- Joins a robot's upper arm tube to a cast joint housing, one at each end of the tube.
- Datum: the housing's joint face, positive toward the tube.
- Housing: face 115 mm across; pilot bore 92 mm, 4 mm deep. Twelve M4 threads on a 102 mm circle, from 15° in steps of 30°. A 4 mm dowel at 0° on that circle stands 4 mm proud.
- Tube: aluminium, 90 mm outside, starting at +5 mm; its end is bored to 84.6 mm for 25 mm. Four M4 clearance holes round its wall at +14 mm, at 0°, 90°, 180° and 270°.
- A rubber band, 116 mm outside, is stretched over the flange, its screw heads and the tube's end. It is made for a 110 mm rim, which is the limit for the flange.
- A cable bundle passes through the middle.
- Bending: 123 N m steady, 180 N m peak.
- 600 a year.

Two round fits and a ring of screws make this a turned part. It starts from thick 6061 tube, because the middle must stay open for cables anyway.

A 91.96 mm pilot, 3 mm high, centres it in the housing. The rim is 110 mm across and 5 mm thick and takes twelve M4 screws. At peak load the worst one gains 4 × 180 / (12 × 0.102) = 590 N, a small part of what an M4 can clamp. A 4.02 mm hole fits over the dowel.

The plug enters the tube by 24 mm. At 84.4 mm it leaves 0.2 mm on the diameter for adhesive, over π × 84.4 × 24 = 6,400 mm². Four radial M4 threads take screws through the tube, so the joint doesn't depend on adhesive alone. The plug's wall is 7 mm to give those threads length, which leaves a 70.4 mm opening for the cables.

The model, in build123d:

```python
"""Upper arm flange. Its tables are shared with the robot's joints: SMALL, and what LARGE says of gears, motors, seals and torques, don't bear on this part."""

from dataclasses import dataclass
from types import SimpleNamespace
from build123d import *

SLIP = 0.04  # pilots
LEAD = 0.5  # lead-in chamfer
EDGE = 0.3
PITCH = {2: 0.4, 2.5: 0.45, 3: 0.5, 4: 0.7, 5: 0.8, 6: 1, 8: 1.25}
CLEAR = {2: 2.4, 2.5: 2.9, 3: 3.4, 4: 4.5, 5: 5.5, 6: 6.6, 8: 9}
SUNK_HEAD = 2.24  # ISO 10642, times the thread
PILOT_HEIGHT = 3
SPIGOT = 1.5  # centring steps inside the module
GAP_DEPTH = 2
WEAR_WALL, WEAR_BOND = 0.5, 0.15  # the wear ring, and room for its coat and its adhesive
SEAL_WIDTH = 4
RING_HEIGHT = 2
RING_GAP = 1.4
HUB_GRIP, HUB_WEB, HUB_CLEAR, ENCODER_SHIM = 6, 1.5, 1, 0.5  # the output encoder's hub on the wire tube, and the shim that sets its air gap
BOARD_THICKNESS = 1.6
CAP_WALL = 2
COVER_RIM = 1.6
GASKET_SQUEEZED = 1
FACE_ANGLES = range(15, 360, 30)  # twelve screws in each joint face
KEEPER_ANGLES = (90, 270)  # screws that keep a loose module together
LARGE = SimpleNamespace(  # J1 to J3
    name="Large", shell_d=116, branch_d=115, branch_z=74, branch_x=64, shell_top=135, cap_top=137, blend=8,
    ring_d=116, ring_bore=96, cap_circle=106, cap_screw=2.5, cap_screw_length=10, branch_marks=(0,),
    recess_d=113, rim_bore=99, rim_z=118, room_d=106, ledge=7, ledge_circle=85, gear_room=34,
    screw=4, small_screw=3, face_circle=102, face_thread=8.5, face_drill=12.5, pilot_d=92, dowel=4,
    flange_d=110, flange_t=5, gap_ring=107.6, tube_d=17, tube_bore=14, tube_seal_d=23, tail_bearing=(17, 23, 4),
    size=25, gear_d=110, hat_d=88, hat_t=3.3, teeth_d=63.5, race_d=89, roller=3.8, outer_top=28,
    spline_d=85, spline_t=10, spline_circle=77, spline_screws=12, cam_t=8, cam_web=4.5, cam_circle=32,
    plate_d=93, plate_t=8.5, plate_spigot=76, seal_d=50, front_bearing=(40, 52, 7), rear_bearing=(30, 42, 7),
    housing_d=76, housing_flange=5, rear_wall=9.5, shaft_bore=20, wave_spring=(35, 41, 0.5), lead_r=31.2, lead_hole=5.5,
    stator_d=70, stack=25, winding=4, stator_bore=51, stator_rim=2, rotor_bore=40,
    brake_d=56, brake_length=15, brake_circle=49, brake_screw=3, rotor_ring=(42, 50), output_ring=34, output_track=27, encoder_hub=22,
    standoff=22, standoff_circle=64.6, board_d=75, board_flat=31, bundle=3.4, side_tie=(46, -4, 106),
    face_screw_length=35, long_screw=20, cam_screw_length=10, keeper_length=12, brake_screw_length=16, ledge_pin=5, ledge_pin_length=16,
    rated=138, peak=150)  # the motor's 1.73 N m all day through a gear of 80%, within the gear's 140. The controller sets the peak
SMALL = SimpleNamespace(  # J4 to J6
    name="Small", shell_d=81, branch_d=80, branch_z=56, branch_x=46, shell_top=102, cap_top=102, blend=7,
    ring_d=77.6, ring_bore=63, cap_circle=71.6, cap_screw=2, cap_screw_length=8, branch_marks=(0, 270),
    recess_d=78, rim_bore=67.2, rim_z=89, room_d=72, ledge=6.5, ledge_circle=61, gear_room=24,
    screw=3, small_screw=2.5, face_circle=64, face_thread=6, face_drill=8, pilot_d=55, dowel=3,
    flange_d=74, flange_t=4, gap_ring=71.6, tube_d=10, tube_bore=8, tube_seal_d=14, tail_bearing=(10, 15, 4),
    size=14, gear_d=70, hat_d=54, hat_t=2.4, teeth_d=35.6, race_d=53.6, roller=2.8, outer_top=20,
    spline_d=50, spline_t=6, spline_circle=44, spline_screws=8, cam_t=5, cam_web=3, cam_circle=19.5,
    plate_d=68, plate_t=6, plate_spigot=53, seal_d=32, front_bearing=(25, 32, 4), rear_bearing=(20, 27, 4),
    housing_d=55, housing_flange=4, rear_wall=6.5, shaft_bore=12.5, wave_spring=(23, 26, 0.35), lead_r=21.9, lead_hole=4,
    stator_d=50, stack=8, winding=4, stator_bore=35, stator_rim=1.6, rotor_bore=26,
    brake_d=39, brake_length=12, brake_circle=34, brake_screw=2, rotor_ring=(32, 38), output_ring=29, output_track=22.5, encoder_hub=14,
    standoff=20, standoff_af=5, standoff_circle=45.6, board_d=54, board_flat=22, bundle=3, side_tie=(28, 0, 82),
    face_screw_length=25, long_screw=16, cam_screw_length=8, keeper_length=10, brake_screw_length=12, ledge_pin=4, ledge_pin_length=12,
    rated=14, peak=28)  # the gear's largest average torque; the motor could give 17
for J in (LARGE, SMALL):  # the stack, from the seam to the cap
    J.seal_bore = J.gap_ring + 2 * GAP_DEPTH
    J.gap_ring_z = J.flange_t / 2 + 0.2
    J.wear_seat, J.wear_top = J.seal_bore + 2 * WEAR_WALL + WEAR_BOND, J.flange_t + 0.6
    J.gear_bore = J.seal_bore - 0.4
    J.hat_top = J.flange_t + J.hat_t
    J.inner_top = J.outer_top + 1
    J.spline_top = J.inner_top + J.spline_t
    J.cam_top = J.spline_top - 2
    J.cam_z = J.cam_top - J.cam_t
    J.shaft_z = J.cam_z + J.cam_web
    J.seal_z = J.spline_top - SPIGOT
    J.front_bearing_z = J.seal_z + SEAL_WIDTH + 1
    J.plate_end = J.front_bearing_z + J.front_bearing[2]
    J.plate_top = J.spline_top + J.plate_t
    J.ledge_z = J.plate_top + J.housing_flange
    J.ledge_top = J.ledge_z + J.ledge
    J.pin_seat = J.plate_t - 1.5  # of the ledge pin, in the front plate
    J.pin_entry = J.ledge_pin_length - J.pin_seat - J.housing_flange  # and in the shell
    J.stack_z = J.plate_end + 1 + J.winding
    J.stack_top = J.stack_z + J.stack
    J.rear_bearing_z = J.stack_top + J.winding + 1
    J.spring_z = J.rear_bearing_z + J.rear_bearing[2]
    J.brake_z = J.rear_bearing_z + J.rear_wall
    J.brake_top = J.brake_z + J.brake_length
    J.brake_seat = J.rear_bearing[0] - 0.5
    J.ring_seat = J.rear_bearing[0] - 2  # also across the brake's two flats
    J.ring_z = J.brake_top + 0.5
    J.board_z = J.brake_z + J.standoff
    J.board_top = J.board_z + BOARD_THICKNESS
    J.disc_top = J.board_z - RING_GAP
    J.disc_z = J.disc_top - RING_HEIGHT
    J.shaft_top = J.shim_z = J.disc_z - ENCODER_SHIM
    J.tube_z, J.tube_top = 2, J.shim_z - HUB_WEB
    J.encoder_hub_z = J.tube_top - HUB_GRIP
    J.tail_bearing_top = J.encoder_hub_z - HUB_CLEAR
    J.tail_bearing_z = J.tail_bearing_top - J.tail_bearing[2]
    J.hub_top = J.flange_t + 8
    J.seal_track = J.front_bearing[0] - 0.1  # the front bearing passes over it untouched
    J.beside = J.bundle / 2 + 2.2  # from a bundle to the post that it is tied to
    J.cover_z = J.cap_top - CAP_WALL - COVER_RIM
    J.recess_z = J.cover_z - GASKET_SQUEEZED
UPPER_TUBE_D, UPPER_WALL, UPPER_SPIGOT, UPPER_SCREW_Z = 90, 3, 24, 14
TUBE_SCREW_ANGLES = range(0, 360, 90)
TUBE_BOND, TUBE_SKIM = 0.2, 0.6  # room for the adhesive, and what is bored out of a drawn tube's ends
FLIP = Rot(180, 0, 0)


@dataclass
class Holes:
    """Like holes. Each place is a mouth, with z out of the metal; thread is the tapped length, bore a counterbore's diameter and depth."""
    places: list
    d: float
    depth: float
    through: bool = False
    thread: float = 0
    fine: float = 0
    bore: tuple = (0, 0)
    sink: float = 0
    reamed: bool = False

    @property
    def pitch(self):
        return self.fine or PITCH[self.d]

    @property
    def drill(self):
        return round(self.d - self.pitch + 0.01, 1) if self.thread else self.d


def on_circle(d, z, angles, down=False):
    return [Rot(0, 0, a) * Pos(d / 2, 0, z) * (FLIP if down else Pos()) for a in angles]


def round_wall(d, z, angles):
    return [Rot(0, 0, a) * Pos(d / 2, 0, z) * Rot(0, 90, 0) for a in angles]


def clearance(places, screw, depth, **more):
    return Holes(places, CLEAR[screw], depth, through=True, **more)


def tapped_through(places, screw, depth, **more):
    return Holes(places, screw, depth, through=True, thread=depth, **more)


def corners(steps):
    """(radius, z) round a half section that is given as (diameter, z) or (diameter, z, chamfer)."""
    spots, out = [Vector(d / 2, z) for d, z, *_ in steps], []
    for k, (here, step) in enumerate(zip(spots, steps)):
        near = (spots[k - 1], spots[(k + 1) % len(spots)])
        out += [here + (other - here).normalized() * step[2] for other in near] if len(step) > 2 else [here]
    return [(round(p.X, 4), round(p.Y, 4)) for p in out]


def half_section(steps):
    with BuildSketch(Plane.XZ) as sketch:
        Polygon(*corners(steps), align=None)
    return sketch.sketch


def hole_body(h):
    steps = [(0, 0), (h.d, 0)]
    if h.bore[0]:
        steps[1:] = [(h.bore[0], 0), (h.bore[0], -h.bore[1]), (h.d, -h.bore[1])]
    elif h.sink:
        steps[1:] = [(h.sink, 0), (h.d, (h.d - h.sink) / 2)]
    if h.through:
        steps += [(h.d, -h.depth), (0, -h.depth)]
    else:
        steps += [(h.d, -h.thread), (h.drill, -h.thread)] if h.thread else []
        steps += [(h.drill, -h.depth), (0, -h.depth - 0.3 * h.drill)]
    with BuildPart() as body:
        revolve(half_section(steps))
    return body.part


def drill(holes):
    """Cuts each pattern of holes out of the piece that is being built."""
    for pattern in holes.values():
        body = hole_body(pattern)
        with Locations(*pattern.places):
            add(body, mode=Mode.SUBTRACT)


def output_flange_holes(J):
    return {"face": clearance(on_circle(J.face_circle, 0, FACE_ANGLES, down=True), J.screw, J.flange_t),
            "keepers": clearance(on_circle(J.face_circle - 1, 0, KEEPER_ANGLES, down=True), J.small_screw, J.flange_t, sink=SUNK_HEAD * J.small_screw),
            "dowel": Holes(on_circle(J.face_circle, 0, [0], down=True), J.dowel + 0.02, J.flange_t, through=True, reamed=True)}


BOARD_FLATS = (0, 240)  # where the bus and the motor's leads pass the board's rim
MOTOR_SIDE = Rot(0, 0, BOARD_FLATS[1])
LARGE.sockets = {"J1": Pos(26, 0), "J2": Rot(0, 0, 128) * Pos(24, 0) * Rot(0, 0, -90), "J3": MOTOR_SIDE * Pos(25.5, 0), "J4": MOTOR_SIDE * Pos(27.5, 12.5), "J5": MOTOR_SIDE * Pos(27, -14)}
SMALL.sockets = {"J1": Pos(18.5, 0), "J2": Rot(0, 0, 120) * Pos(21, 0), "J3": MOTOR_SIDE * Pos(18.5, 0), "J4": MOTOR_SIDE * Pos(18.5, 10), "J5": MOTOR_SIDE * Pos(18.7, -11)}
UPPER_PLUG = UPPER_TUBE_D - 2 * UPPER_WALL + TUBE_SKIM - TUBE_BOND


def upper_arm_flange_steps():
    J, top = LARGE, LARGE.flange_t + UPPER_SPIGOT
    return [(UPPER_PLUG - 14, -PILOT_HEIGHT, 1), (J.pilot_d - SLIP, -PILOT_HEIGHT, LEAD), (J.pilot_d - SLIP, 0), (J.flange_d, 0, EDGE), (J.flange_d, J.flange_t, LEAD),
            (UPPER_PLUG, J.flange_t), (UPPER_PLUG, top, 1), (UPPER_PLUG - 14, top, 1)]


def upper_arm_flange_holes():
    J = LARGE
    return {"face": clearance(on_circle(J.face_circle, 0, FACE_ANGLES, down=True), J.screw, J.flange_t), "dowel": output_flange_holes(J)["dowel"],
            "tube": tapped_through(round_wall(UPPER_PLUG, UPPER_SCREW_Z, TUBE_SCREW_ANGLES), 4, 7.5)}


with BuildPart() as part:
    revolve(half_section(upper_arm_flange_steps()))
    drill(upper_arm_flange_holes())

result = part.part
```
